A toy robot's left arm slides out 28 mm on a line 30° below level. You're designing the bar that carries it.

Datum: the robot's middle plane and the height where that line crosses it; y runs rearward from the pivot of the cabin, which carries the arms. Two 4.2 mm posts stand on the line, 17 and 37 mm out. Between their seats and their screw heads you have y −10.0 to −6.2. Drawn in, the arm's door is fixed at x 40 by two screws at y −12.4, heights −27.5 and −18.5.

The drive is a sliding plate at y −0.5 to 1.5 with a ramp slot 3.9 mm wide. Before it, at y −2.2 to −0.7, a fixed plate has a guide slot 3.8 mm wide. Drawn in, the point to be pushed lies at x 6.6, height −10.7. The right arm's bar crosses behind yours at y −6.0 to −2.5, and its lower edge then passes 2.6 mm from that point.

The safety test pushes the open arm with 70 N fore and aft. I need to know what it holds. 200,000 a year, greased.

The bar is 3.5 mm thick, which leaves 0.3 mm of play between seats and screw heads, and 20 mm wide. One slot, 4.5 mm wide, runs on both posts. Its ends stop the arm at 0 and 28 mm, so no other stop is needed.

A foot 2 mm thick turns forward at x 40 and takes the door's screws. From the back a peg reaches through the guide slot into the ramp. At 7.8 mm it is long for its 3.7 mm, so its root is thicker, and the guide slot takes the side thrust near its tip.

All this is moulded in one piece, in PA6 with 50% glass. Open, the foot is 37 mm beyond the outer post, where the slot leaves 15.5 mm of width. The section is 15.5 x 3.5² / 6 = 31.6 mm³. 70 N gives 82 MPa, and ABS bears about 42, so in ABS the bar would hold about 36 N at the foot, half of what the test asks, and less farther out. The 3.8 mm of room allows no real gain in thickness, so the strength has to come from the material. Even moist, PA6 with 50% glass bears about 150 MPa, and the same section holds 150 x 31.6 / 37 = 128 N at the foot, or 70 N up to 30 mm farther out. The gate is at the foot, so that no weld line crosses the rails beside the slot. A push off the bar's line twists it as well; try that on the first mouldings. The glass is also harder on the posts and the ramp than ABS, so grease them, and look at their wear on the same mouldings.

The part in CadQuery (millimetres):

```python
"""Left strut, drawn in, as when the robot is folded into a car. The origin lies on the cabin's pivot, 91.5 below the brief's datum height."""

from math import acos, atan2, cos, dist, radians, sin, tan
import cadquery as cq

DRAFT = 1
TAPER = 0.6  # the draft of ribs, bores and tall walls
CLEAR = 2.5
POST_SLOT = 4.5
ARM_SLOPE = radians(30)
ARM_STROKE = 28
ARM_CROSS = 91.5  # where the two struts' lines cross, above the cabin's pivot
STRUT_T, STRUT_W = 3.5, 20
LINK_Y = -2.2  # front of the link plate
STRUT_Y = -9.8  # front of the left strut
RUNNER_Y, RUNNER_T = -0.5, 2
STRUT_POSTS = (17, 37)  # along the strut from the middle
STRUT_END = 40  # x of the door's bosses, as a car
STRUT_PEG = 3.6
STRUT_PEG_AT = (6.6, -6)
FOOT_T = 2
FOOT_R = 3
FOOT_HOLES = [(-12.4, 64), (-12.4, 73)]  # (y, z) from the cabin's pivot, as a car


def touch(centre, radius, point, hand):
    """Where the line from a point touches a circle, on its anticlockwise (1) or clockwise (-1) side."""
    angle = atan2(point[1] - centre[1], point[0] - centre[0]) + hand * acos(radius / dist(centre, point))
    return centre[0] + radius * cos(angle), centre[1] + radius * sin(angle)


front, back, end = STRUT_Y, STRUT_Y + STRUT_T, STRUT_END / cos(ARM_SLOPE)
first, skew = STRUT_POSTS[0] - ARM_STROKE, STRUT_W / 2 * tan(ARM_SLOPE)

# x runs down the strut's line from the middle, y across it upward
strut = cq.Workplane(
    cq.Plane(origin=(0, back, ARM_CROSS), xDir=(cos(ARM_SLOPE), 0, -sin(ARM_SLOPE)), normal=(0, -1, 0))
)

# moulded in PA6 with 50% glass, gated at the foot
left, half, corner = first - 5, STRUT_W / 2, 3
bar = (
    strut.moveTo(left + corner, -half)
    .lineTo(end + skew, -half)
    .lineTo(end - skew, half)
    .lineTo(left + corner, half)
    .tangentArcPoint((left, half - corner), relative=False)
    .lineTo(left, corner - half)
    .tangentArcPoint((left + corner, -half), relative=False)
    .close()
    .extrude(STRUT_T, taper=TAPER)
)

post_slot = (
    strut.moveTo((first + STRUT_POSTS[1]) / 2, 0)
    .slot2D(STRUT_POSTS[1] - first + 0.1 + POST_SLOT, POST_SLOT)
    .extrude(STRUT_T, taper=-TAPER)
)
bar = bar.cut(post_slot)

# a line along the upper edge
last = end - skew - 4
groove = (
    strut.workplane(offset=STRUT_T - 0.3)
    .moveTo((first + last) / 2, STRUT_W / 2 - 1.6)
    .rect(last - first, 0.8)
    .extrude(0.3)
)
bar = bar.cut(groove)

z = ARM_CROSS - STRUT_END * tan(ARM_SLOPE)
root, tip = front + 1, -16
low, high = (root, z - skew - 4.5), (root, z + skew + 5.5)
(y0, z0), (y1, z1) = FOOT_HOLES
foot = (
    cq.Workplane("YZ", origin=(STRUT_END - FOOT_T - 1, 0, 0))
    .moveTo(*high)
    .lineTo(*touch((y1, z1), FOOT_R, high, 1))
    .tangentArcPoint((y1 - FOOT_R, z1), relative=False)
    .lineTo(y0 - FOOT_R, z0)
    .tangentArcPoint(touch((y0, z0), FOOT_R, low, -1), relative=False)
    .lineTo(*low)
    .close()
    .extrude(FOOT_T + 2)
    .pushPoints(FOOT_HOLES)
    .circle(CLEAR / 2)
    .cutThruAll()
)
narrowing = (root - tip) * tan(radians(TAPER))
plate = (
    cq.Workplane("XY")
    .polyline([
        (STRUT_END - FOOT_T, root),
        (STRUT_END, root),
        (STRUT_END - narrowing, tip),
        (STRUT_END - FOOT_T + narrowing, tip),
    ])
    .close()
    .extrude(100)
)
bar = bar.union(foot.intersect(plate))

x, across = STRUT_PEG_AT
peg_at = (x, back, ARM_CROSS + (across - x * sin(ARM_SLOPE)) / cos(ARM_SLOPE))
peg = (
    cq.Workplane("ZX", origin=peg_at)
    .circle((STRUT_PEG + 0.1) / 2)
    .extrude(RUNNER_Y + RUNNER_T - back, taper=TAPER)
)
# the longer peg has a thicker root
peg_root = (
    cq.Workplane("ZX", origin=peg_at)
    .circle((STRUT_PEG + 0.8) / 2)
    .extrude(LINK_Y - 0.5 - back, taper=DRAFT)
)
bar = bar.union(peg).union(peg_root)

result = bar
```
